Needed 600 times a year, this is the double-acting piston of a robot gripper, running on dry air at up to 0.6 MPa in a 125 mm bore. It travels 21 mm between two flat stops 42.5 mm apart; measured from the lower stop with the piston resting on it, air enters between 1 and 6 mm, the bore is only true above 9.5 mm, and the other air channel opens in the upper stop's face outside radius 55. A 24.95 mm steel rod seats 19.5 mm up and is held from below by an M14×25 cap screw (head 21 mm wide, 14 high) at 67.7 N·m, and magnetic switches outside the cylinder must sense the piston about 5 mm above its lower face.

The stops leave 42.5 − 21 = 21.5 mm for the piston's height. It is turned from 6061-T6 and hard anodised, since its 124.8 mm rim also guides.

A 50 mm hub takes both stops and stands 1.5 mm proud of the disc on each side, so air reaches the whole face at once. The seal groove lies 10 to 15 mm up, above the 9.5 mm where the true bore begins. Its 110 mm floor squeezes an 8.5 mm high Z-ring into 7.5 mm, or 12%.

A rubber-bonded magnet ring sits 3 to 7 mm up. It stretches 1.3% over a 116.5 mm lip, so it needs no glue or clamp.

The rod is centred in a socket 2 mm deep, with an O-ring seat round the screw hole. The screw's head is sunk 14.5 mm, clear of the stop, and clamps 5 mm of metal. About 24 kN of preload on 170 mm² under the head is 142 MPa, below the alloy's yield of about 240 MPa.

The model, in CadQuery:

```python
"""Piston. Origin on the hub's lower stop face."""

import cadquery as cq

BURR, EDGE, LEAD_IN = 0.3, 0.5, 1  # broken edges and lead-ins
ROD_D = 25
PISTON_H = 21.5
PISTON_D = 124.8
PISTON_HUB_D, DISC_FROM, DISC_TO = 50, 1.5, 20
SEAL_GROOVE_D, SEAL_GROOVE_FROM, SEAL_GROOVE_W = 110, 10, 5  # Z-ring 125 x 110
MAGNET_BORE = 115
MAGNET_FROM = 3
MAGNET_W = 4
MAGNET_LIP_D = 116.5  # the magnet ring is stretched over this lip
BOLT_HOLE_D, BOLT_POCKET_D, BOLT_POCKET_DEPTH = 15, 23, 14.5
SOCKET_DEPTH = 2  # centres the shank
BOLT_RING_SEAT_D = 18
BOLT_RING_SEAT_DEPTH = 1.15


def piston_inside():
    """The piston's turned inside (r, z): the shank's socket and O-ring seat from the top, the bolt's pocket from below."""
    floor = PISTON_H - SOCKET_DEPTH
    socket = [(ROD_D / 2 + BURR, PISTON_H), (ROD_D / 2, PISTON_H - BURR), (ROD_D / 2, floor), (BOLT_RING_SEAT_D / 2, floor),
              (BOLT_RING_SEAT_D / 2, floor - BOLT_RING_SEAT_DEPTH), (BOLT_HOLE_D / 2, floor - BOLT_RING_SEAT_DEPTH)]
    pocket = [(BOLT_POCKET_D / 2 + EDGE, 0), (BOLT_POCKET_D / 2, EDGE), (BOLT_POCKET_D / 2, BOLT_POCKET_DEPTH), (BOLT_HOLE_D / 2, BOLT_POCKET_DEPTH)]
    return socket, pocket


def piston_outside():
    """The piston's turned outside (r, z), from each hub face out to the rim."""
    hub, rim, lip, shoulder = PISTON_HUB_D / 2, PISTON_D / 2, MAGNET_LIP_D / 2, MAGNET_FROM + MAGNET_W
    upper = [(hub, PISTON_H), (hub + PISTON_H - DISC_TO, DISC_TO), (rim - EDGE, DISC_TO), (rim, DISC_TO - EDGE)]
    lower = [(hub, 0), (hub + DISC_FROM, DISC_FROM), (lip - LEAD_IN, DISC_FROM), (lip, DISC_FROM + LEAD_IN),
             (lip, shoulder), (rim - EDGE, shoulder), (rim, shoulder + EDGE)]
    return upper, lower


(upper, lower), (socket, pocket), rim = piston_outside(), piston_inside(), PISTON_D / 2
piston = (
    cq.Workplane("XZ")
    .polyline([*lower, *upper[::-1], *socket, *pocket[::-1]])
    .close()
    .revolve(360, (0, 0, 0), (0, 1, 0))
)

# Grooves for the seal and the magnet
grooves = (
    cq.Workplane("XZ")
    .moveTo(SEAL_GROOVE_D / 2, SEAL_GROOVE_FROM)
    .rect(rim, SEAL_GROOVE_W, centered=False)
    .moveTo(MAGNET_BORE / 2, MAGNET_FROM)
    .rect(rim, MAGNET_W, centered=False)
    .revolve(360, (0, 0, 0), (0, 1, 0))
)

result = piston.cut(grooves)
```
